We need the fixed-end seat for the main spring of a snap-action switch. The spring sits on a flat rod and is squeezed as the rod slides; your part takes the spring's push to a fixed pin and lets the rod through.

Measure from the pin's axis. The pin is 5.85 mm in diameter and crosses a frame whose cheeks stand 23 mm apart. The rod is 13 x 3 mm, with its flat faces parallel to the cheeks and its middle plane 11.25 mm from the nearer one. It slides 22 mm, has its own slot to clear the pin, and swings through 30° about it. The spring is 21 mm outside, of 3.2 mm wire, and must end 11 mm short of the pin.

The push runs from 132 N to 516 N, over 5,000 operations. Indoor use, 6,000 pieces a year.

The seat has to turn with the rod, or the spring would be pressed crooked over the 30° swing. A U of 2 mm DC01 does this: its web carries the spring and its two ears rock on the pin. It is pierced, notched and bent in a progressive die, then zinc plated.

The U is 21 mm over its ears, which leaves 0.75 and 1.25 mm to the cheeks. The web is 24 mm long, so the 21 mm spring bears on it past both ends of the rod's slot. This slot, 13.3 x 3.3 mm, guides the rod with 0.3 mm of play each way.

With the web's face 11 mm from the pin, each 6 mm hole keeps 5 mm from the bend, enough not to be pulled oval in forming.

At 516 N the holes bear 516 / (2 x 2 x 5.85) = 22 MPa. The web, with 10.7 mm left beside the slot, is to be tested.

CAD program (build123d, mm):

```python
"""Stirrup. Rocks on the anchor pin and seats the main spring; x runs along the rod."""

from build123d import *

PLATE_T = 3
FRAME_T = 2
FRAME_R = 1
FRAME_GAP = 23
PIN = 6
ROD_W = 13
STIRRUP_H = 11


def bent(points, t, r):
    """Section of a strip whose middle runs through the points, bent to the inner radius r."""
    with BuildSketch() as section:
        with BuildLine():
            FilletPolyline(*points, radius=r + t / 2)
        trace(line_width=t)
    return section.sketch


seat, ear = FRAME_T / 2 - STIRRUP_H, FRAME_GAP / 2 - 1 - FRAME_T / 2
with BuildPart() as stirrup:
    extrude(Plane.XZ * bent([(8, -ear), (seat, -ear), (seat, ear), (8, ear)], FRAME_T, FRAME_R), 12, both=True)
    fillet(stirrup.edges().filter_by(Axis.Z).group_by(Axis.X)[-1], 5)
    Hole(PIN / 2)
    with Locations((seat, 0)):
        Box(FRAME_T, ROD_W + 0.3, PLATE_T + 0.3, mode=Mode.SUBTRACT)

result = stirrup.part
```
